The tilting cradle of a welding positioner hangs on two short pins, one each side. Measure from the thrust face of the frame's boss, outboard positive.

- Frame: a reamed 25 mm hole from 0 to 40.5, through boss and side plate. The pin must sit tight and be fitted from outside.
- Cradle: a bronze bush, 24.95 mm bore when fitted, from -0.5 to -22.5. It swings slowly through 135 degrees.
- A bearing ring passes at -24.5.
- An M6 screw with a 4 mm dog, 1.5 mm long, enters through the boss at 12 and must keep the pin from working out.
- Load: 11 kN across the pin, in the middle of the bush.
- The bush needs grease from outside, through an M8 nipple.
- A fitter must be able to draw the pin on site.

We need 120 a year.

The pin is a short cantilever. 11 kN acts 11.5 mm from the boss. The moment peaks at about 170 Nm inside it, where the screw's groove leaves 22 mm of pin: 170,000/1,036 = 164 MPa. 42CrMo4 carries that easily, and its journal can be hardened against wear. It is turned, then ground.

Three diameters let it go in from outside. The journal, at 24.85 mm, slides freely through the frame's hole and leaves 0.1 mm of play in the bush. A 0.5 mm taper leads to the 25.03 mm seat, which presses into the frame. A 28 mm head, 6 mm thick, stops it at the right depth, with the inner end at -22, clear of the ring.

A groove 4.5 mm wide and 1.5 deep takes the screw's dog. The head has an M8 thread, 14 mm deep, for the nipple, and a puller uses the same thread. Behind it a 6.8 mm bore leads to a 3 mm cross hole in the middle of the journal.

The puller needs an M8 screw of class 12.9. The 0.03 mm press grips at about 68 MPa in the boss and 89 MPa in the side plate, so at a friction of 0.12 the pin takes 27 kN to shift. A screw of class 8.8 bears only 21 kN; one of class 12.9 bears 35 kN, or about 30 kN while a nut is turned on it. A thinner seat would draw more easily but could be loose: a hole reamed to H7 may be as wide as 25.02 mm.

CAD program (CadQuery, mm):

```python
"""Pivot pin. z = 0 is its inner end and z points outboard; the boss's thrust face lies at z = 22."""

import cadquery as cq

PLATE = 20  # thickness of the frame's side plates
INNER = 278  # half the width between the side plates
OUTER = INNER + PLATE
PIN_PRESS = 0.03
RUN = 0.15  # the pin's play in the free bush; pressing the bush in takes up a third of it
LEAD_IN = 0.5
PIN_D, PIN_HEAD_D, PIN_PROUD = 25, 28, 6
PIN_TAPER = 0.5  # from the journal up to the press seat, in the gap beside the bush
PULLER_D, PULLER_L = 8, 14  # M8 in the pin's head, for the grease nipple or a puller
GREASE_DEPTH = 60
GREASE_CROSS_D = 3
BOSS_L = 20.5
KEEPER_Z = 12
DOG_D = 4
DOG_L = 1.5
CRADLE_Y = 235
PITCH = {4: 0.7, 5: 0.8, 6: 1, 8: 1.25, 10: 1.5, 12: 1.75}

GREASE_D = round(PULLER_D - PITCH[PULLER_D], 1)
PIN_END = CRADLE_Y + LEAD_IN
PIN_JOURNAL, PIN_SHANK = INNER - BOSS_L - PIN_TAPER - PIN_END, OUTER - PIN_END
PIN_L = PIN_SHANK + PIN_PROUD
PIN_GROOVE_Z, PIN_GROOVE_W = PIN_JOURNAL + PIN_TAPER + KEEPER_Z, DOG_D + 0.5

journal, seat, head = (PIN_D - RUN) / 2, (PIN_D + PIN_PRESS) / 2, PIN_HEAD_D / 2
pin = (
    cq.Workplane("XZ")
    .polyline([(0, 0), (journal - 1, 0), (journal, 1), (journal, PIN_JOURNAL), (seat, PIN_JOURNAL + PIN_TAPER), (seat, PIN_SHANK),
               (head, PIN_SHANK), (head, PIN_L - 1), (head - 1, PIN_L), (0, PIN_L)])
    .close()
    .revolve(360, (0, 0), (0, 1))
)
groove = (
    cq.Workplane("XY", origin=(0, 0, PIN_GROOVE_Z - PIN_GROOVE_W / 2))
    .circle(PIN_HEAD_D / 2)
    .circle(PIN_D / 2 - DOG_L)
    .extrude(PIN_GROOVE_W)
)
grease_cross = (
    cq.Workplane("YZ", origin=(0, 0, PIN_JOURNAL / 2))
    .circle(GREASE_CROSS_D / 2)
    .extrude(PIN_D / 2, both=True)
)

result = (
    pin.cut(groove)
    .faces(">Z").workplane(origin=(0, 0, PIN_L)).hole(PULLER_D, PULLER_L)
    .faces(">Z").workplane(origin=(0, 0, PIN_L)).hole(GREASE_D, GREASE_DEPTH)
    .cut(grease_cross)
)
```
